This is the fixed front part of a robot vacuum's white top skin, 50,000 a year, and no fixings may show. With the body's centre as origin, X forward and heights from the deck's top face, it surrounds a turret ring of 85 mm at X 70, a two-key pill of 37 x 18 mm at X 139 and three lamps at X 121, 15 mm apart; a lid meets it along X 70 out to Y ±118, then back toward X 25, Y ±159. It also guides and stops the bumper, whose flange starts at radius 161, level with the deck, and whose 2.2 mm tabs have V slots 4.4 mm wide at X 97, Y ±112, under 2 N of spring force, and it keeps down the lid hinges' 4 mm pins at X 80, Y ±79 and ±98, whose tops lie 1.2 mm below the deck's face.

Because no screw may show, the panel is held from below: eight bosses of 4.4 mm hang 6 mm under it and take 2.2 mm thread-forming screws, and the deck gets cups to suit. Their pilot holes stop 1.5 mm short of the outer face.

The skin is 2.5 mm of white ABS, injection moulded and gated on the front edge. It runs out to radius 162.5, so it laps 1.5 mm over the bumper's flange and hides the gap. The turret's cut is 85.5 mm across and the pill's 37.2 x 18.2. Each lamp shines through a 1.7 mm hole.

The other two jobs cost no extra pieces. Two 4 mm pegs reach down through the bumper's slots and guide it. Four small fingers end 0.15 mm above the hinge pins, so the pins turn freely but can't climb out. Everything points straight down, so the mould needs no slides. Solid 4 mm pegs would leave sink marks in the white face, and 2.6 mm fingers fainter ones: what stands on a 2.5 mm skin should be no thicker than about 60% of it, 1.5 mm. So each peg has a 2 mm core hole from its tip, 3.5 mm deep, which leaves it a 1 mm wall and stops 1.5 mm short of the outer face, as the pilot holes do. Each finger is 1.5 mm thick along Y.

The model, in FreeCAD:

```python
"""Front panel. Z is measured from the floor under the robot's centre; the deck's top face lies at 79.2."""

import FreeCAD as App
import Part
from FreeCAD import Vector
from math import atan2, cos, degrees, radians, sin, tan

DRAFT = 0.6
SIDES = (1, -1)


def pair(x, y):
    """A place and its twin on the other side of the centre line."""
    return [(x, y), (x, -y)]


def polar(r, angle, about=(0, 0)):
    return about[0] + r * cos(radians(angle)), about[1] + r * sin(radians(angle))


PILOT_22 = 1.76
BOSS_22 = 4.4
TOP = 82
SKIN = 79.5
DECK_UNDER = 77.2
PANEL_R, SEAM_X, SEAM_KNEE, SEAM_END, SEAM_R, SEAM_GAP = 162.5, 70, 118, (25, 159), 28, 0.8
TURRET = (70, 0)
RING_R = 42.5
PILL_X, PILL_LONG, PILL_WIDE = 139, 37, 18
PINHOLES = [(121, 15 * k) for k in (-1, 0, 1)]
HINGE = (80, 76)
HINGE_Y = 88.5
HINGE_WIDE = 15
HINGE_PIN = 4
BUMPER_PEGS = pair(97, 112)
PANEL_SCREWS, CUP_FLOOR = [*pair(75, 71), *pair(93, 92), *pair(104, 64), *pair(140, 33)], 73.5


def rect(x0, x1, y0, y1, z):
    return Part.makePolygon([Vector(x0, y0, z), Vector(x1, y0, z), Vector(x1, y1, z), Vector(x0, y1, z), Vector(x0, y0, z)])


def pins(d, places, z0, z1, draft=DRAFT):
    """Round pins from z0 to z1; they narrow on the way by the draft."""
    height = abs(z1 - z0)
    way = Vector(0, 0, 1 if z1 > z0 else -1)
    return [Part.makeCone(d / 2, d / 2 - height * tan(radians(draft)), height, Vector(x, y, z0), way) for x, y in places]


def panel_zone(back, z, inset=0):
    """The outline of all that lies ahead of the lid's seam, when that is moved back so far."""
    heading = degrees(atan2(SEAM_END[1] - SEAM_KNEE, SEAM_END[0] - SEAM_X))
    turn = heading - 90
    r = SEAM_R - back
    centre = (SEAM_X - back - r, SEAM_KNEE - 0.43 * back - r * tan(radians(turn / 2)))
    a, b, c = (polar(r + inset, angle, centre) for angle in (0, turn / 2, turn))
    end = polar(100, heading, c)
    left = [Vector(x, y, z) for x, y in (a, b, c)]
    right = [Vector(x, -y, z) for x, y in (a, b, c)]
    outer = Part.makePolygon([
        left[2],
        Vector(end[0], end[1], z),
        Vector(200, end[1], z),
        Vector(200, -end[1], z),
        Vector(end[0], -end[1], z),
        right[2],
    ])
    return Part.Wire([
        Part.LineSegment(right[0], left[0]).toShape(),
        Part.Arc(*left).toShape(),
        *outer.Edges,
        Part.Arc(right[2], right[1], right[0]).toShape(),
    ])


def pill(grow=0):
    r = PILL_WIDE / 2 + grow
    y = (PILL_LONG - PILL_WIDE) / 2
    a, b = Vector(PILL_X + r, y, SKIN), Vector(PILL_X - r, y, SKIN)
    c, d = Vector(PILL_X - r, -y, SKIN), Vector(PILL_X + r, -y, SKIN)
    outline = Part.Wire([
        Part.Arc(a, Vector(PILL_X, y + r, SKIN), b).toShape(),
        Part.LineSegment(b, c).toShape(),
        Part.Arc(c, Vector(PILL_X, -y - r, SKIN), d).toShape(),
        Part.LineSegment(d, a).toShape(),
    ])
    return Part.Face(outline).extrude(Vector(0, 0, TOP - SKIN))


up = Vector(0, 0, 1)
skin = TOP - SKIN
lean = skin * tan(radians(DRAFT))

panel = Part.makeCone(PANEL_R, PANEL_R - 0.05, skin, Vector(0, 0, SKIN))
panel = panel.makeFillet(1, [e for e in panel.Edges if e.CenterOfMass.z > TOP - 0.01])
panel = panel.rotated(Vector(0, 0, 0), up, 180)  # the round faces' seams go to the back

zone = Part.makeLoft([panel_zone(-SEAM_GAP / 2, SKIN), panel_zone(-SEAM_GAP / 2, TOP, lean)], True, True)
ring = Part.makeCone(RING_R + 0.25, RING_R + 0.25 + lean, skin, Vector(*TURRET, SKIN))
ring = ring.rotated(Vector(*TURRET, 0), up, 180)
panel = panel.common(zone).cut(ring)

panel = panel.cut([pill(0.1)] + [Part.makeCylinder(1.7 / 2, skin, Vector(x, y, SKIN)) for x, y in PINHOLES])

panel = panel.multiFuse(pins(BOSS_22 + (SKIN - CUP_FLOOR) / 80, PANEL_SCREWS, SKIN, CUP_FLOOR))
panel = panel.cut(pins(PILOT_22, PANEL_SCREWS, CUP_FLOOR, CUP_FLOOR + 7, 0.55))

panel = panel.multiFuse(pins(4, BUMPER_PEGS, SKIN, DECK_UNDER - 0.2))  # guide the bumper and stop it
panel = panel.cut(pins(2, BUMPER_PEGS, DECK_UNDER - 0.2, TOP - 1.5))  # cored, against sink marks in the face

fingers = []
finger_end = HINGE[1] + HINGE_PIN / 2 + 0.15
slim = (SKIN - finger_end) * tan(radians(DRAFT))
for y in (s * HINGE_Y + t * (HINGE_WIDE / 2 + 2.1) for s in SIDES for t in SIDES):  # fingers that keep the hinges' pins down
    root = rect(HINGE[0] - 1.4, HINGE[0] + 1.4, y - 0.75, y + 0.75, SKIN)
    tip = rect(HINGE[0] - 1.4 + slim, HINGE[0] + 1.4 - slim, y - 0.75 + slim, y + 0.75 - slim, finger_end)
    fingers.append(Part.makeLoft([root, tip], True, True))
panel = panel.multiFuse(fingers)

result = panel.removeSplitter()
Part.show(result)
```
